One person steers a hanging stone clamp by this handhold, pushing or pulling with up to 300 N in any direction. It plugs into two tubular legs, 220 mm apart, with 27 mm bore, leaning outward by 14°. A 6 mm clip pin crosses each leg 30 mm below its mouth, parallel to the line between the legs, so that the handhold comes off for transport. From the midpoint between the mouths, the hands should find a level bar 250 to 320 mm further out and 150 to 220 mm higher, wide enough for both hands and for walking beside the load. Gloves, rain and cement dust are normal. The clamp has one of this hand, so 150 a year.

One tube bent into a loop gives both plug-in ends and the bar without a joint. At 26 mm it slides into the legs with 0.5 mm a side and suits a gloved hand.

The ends go 70 mm into the legs, with 6.3 mm holes for the clip pins. Above the legs the tube bends outward to 11° above level and spreads to the bar, which lies 287 mm out and 186 mm up. Before rounding, the bar's corners are 290 mm to one side of the middle and 215 mm to the other; with its bends the loop reaches 243 mm and 196 mm.

From the bar's far corner, taken unrounded to be safe, to the nearer leg's mouth the lever is √(342² + 180²) = 386 mm. If one tube of 0.84 cm³ takes all 300 N there, it sees 138 N/mm². S235 with a 2 mm wall carries that and bends easily. All four bends share a 65 mm radius, so one tool makes them.

CAD program (CadQuery, mm):

```python
"""Far handle loop. Origin midway between the legs' axes, 320 mm down along them from the mouths; y points outward, z up."""

import math
import cadquery as cq

PIN_PLAY = 0.3
LINCH = 6
HANDLE_X = 110
HANDLE_LEAN = 14
LOOP_START = 250
CLIP_UP = 290
LOOP_UP = 461
LOOP_D, LOOP_WALL, LOOP_BEND, LOOP_RISE, LOOP_REACH = 26, 2, 65, 11, 258
LOOP_LAYING, LOOP_BEDDING = 290, 215
PAIR = (1, -1)


def sin(degrees):
    return math.sin(math.radians(degrees))


def cos(degrees):
    return math.cos(math.radians(degrees))


def bent_line(points, radius):
    points = [cq.Vector(*p) for p in points]
    edges = []
    start = points[0]
    for before, corner, after in zip(points, points[1:], points[2:]):
        arriving = (corner - before).normalized()
        leaving = (after - corner).normalized()
        setback = radius * math.tan(arriving.getAngle(leaving) / 2)
        bend_start = corner - arriving * setback
        bend_end = corner + leaving * setback
        edges.append(cq.Edge.makeLine(start, bend_start))
        edges.append(cq.Edge.makeTangentArc(bend_start, arriving, bend_end))
        start = bend_end
    edges.append(cq.Edge.makeLine(start, points[-1]))
    return cq.Wire.assembleEdges(edges)


def on_leg(x, up, out=0):
    """A point so far up the leg, and so far out along the loop."""
    return x, up * sin(HANDLE_LEAN) + out * cos(LOOP_RISE), up * cos(HANDLE_LEAN) + out * sin(LOOP_RISE)


def loop_path(left, right):
    return bent_line([on_leg(HANDLE_X, LOOP_START), on_leg(HANDLE_X, LOOP_UP), on_leg(right, LOOP_UP, LOOP_REACH),
                      on_leg(-left, LOOP_UP, LOOP_REACH), on_leg(-HANDLE_X, LOOP_UP), on_leg(-HANDLE_X, LOOP_START)], LOOP_BEND)


left = LOOP_LAYING
right = LOOP_BEDDING

leg_end = cq.Plane(origin=on_leg(HANDLE_X, LOOP_START), xDir=(1, 0, 0), normal=(0, sin(HANDLE_LEAN), cos(HANDLE_LEAN)))
part = (
    cq.Workplane(leg_end)
    .circle(LOOP_D / 2)
    .circle(LOOP_D / 2 - LOOP_WALL)
    .sweep(loop_path(left, right), transition="transformed")
)

for s in PAIR:
    pin_hole = (
        cq.Workplane("YZ", origin=on_leg(s * HANDLE_X, CLIP_UP))
        .circle((LINCH + PIN_PLAY) / 2)
        .extrude((LOOP_D + 2) / 2, both=True)
    )
    part = part.cut(pin_hole)

result = part
```
